The side door of a benchtop water purifier is held by magnets, which shouldn't also carry its weight. Design a batten for the inside of the door that hangs it on the chassis and centres it.

The door is a 3 mm ABS panel, upright here, weighing about 0.5 kg. Take its inner face and the bench as datums. With the door shut, the top edge of the base's steel rim is 30 mm above the bench and lies 3 to 4.5 mm inside the door's face. The door's lower edge must then be 5 mm up. Staff stand the door on the bench and push it in, so the batten has to lift it those 5 mm by itself.

The front and rear chassis walls are 344 mm apart, and their edges stop 0.5 mm short of the door's inner face. The cabinet's front cover, also 3 mm thick, ends flush with the shut door, 1 mm in front of the door's front edge. The door should settle within 1 mm of the middle, even if it's offered up a few millimetres off. Inside, keep within 24 mm of the door's face.

Quantity: 500 a year. The area may get wet.

Lifting, carrying and centring all come from one straight section with bevelled ends, so the batten is sawn from ABS strip. ABS also glues well to the ABS door.

The section is 9 mm high and 17 mm deep. Next to the door its underside is flat for 5 mm, which covers the rim at 3 to 4.5 mm. From there a ramp rises 5.5 mm over 12 mm. With the door standing on the bench the batten is 5 mm low, so the ramp's tip still passes 0.5 mm above the rim. Pushing the door in then slides it up onto the flat.

At the door the batten is 343 mm long, 0.5 mm short of each chassis wall. Its ends are square for the first 4 mm from the door. From there both are cut back at 20°, which takes off 13 x tan 20° = 4.7 mm at the inner edge. The tip therefore enters with 0.5 + 4.7 = 5.2 mm to spare on each side and steers the door toward the middle.

The bevel can't start right at the door. A 342 mm batten cut like that lets the shut door sit 1 + 0.5 x tan 20° = 1.2 mm off. And when the door reaches the front cover's edge, 3 mm before it's shut, it can be 1 + 3.5 x tan 20° = 2.3 mm too far forward, and catches on the cover. At that point the walls' edges are 3.5 mm from the door's face, so they already lie beside the square ends. These hold the door within 0.5 mm of the middle, there and when shut, which leaves another 0.5 mm for errors in sawing and gluing.

The load is only the door's 5 N, spread along the rim.

The part in CadQuery (millimetres):

```python
"""Door batten."""

from math import radians, tan
import cadquery as cq

SHEET = 1.5
FRONT_Y = 131
REAR_Y = 478
Y0 = FRONT_Y + SHEET
Y1 = REAR_Y - SHEET
BATTEN = (9, 17)
BATTEN_RAMP = (5.5, 12)
BATTEN_BEVEL = 20
BATTEN_SQUARE = 4  # the ends are square this far from the door, then bevelled
BATTEN_L = Y1 - Y0 - 1
BATTEN_SECTION = [(0, 0), (BATTEN[0], 0), BATTEN, (BATTEN_RAMP[0], BATTEN[1]), (0, BATTEN[1] - BATTEN_RAMP[1])]


def make_door_batten():
    """Its ramp lifts the door from the bench onto the base's rim, and its ends centre it between the chassis walls.

    Y points up from the rim's top edge, 30 mm above the bench; Z points into the cabinet from the door's inner face
    """
    bottom = BATTEN_L / 2
    top = bottom - (BATTEN[1] - BATTEN_SQUARE) * tan(radians(BATTEN_BEVEL))
    bevelled = (
        cq.Workplane("XZ")
        .polyline([(-bottom, 0), (bottom, 0), (bottom, BATTEN_SQUARE), (top, BATTEN[1]), (-top, BATTEN[1]), (-bottom, BATTEN_SQUARE)])
        .close()
        .extrude(-BATTEN[0])
    )
    return (
        cq.Workplane("YZ")
        .polyline(BATTEN_SECTION)
        .close()
        .extrude(BATTEN_L / 2, both=True)
        .intersect(bevelled, clean=True)
    )


result = make_door_batten()
```
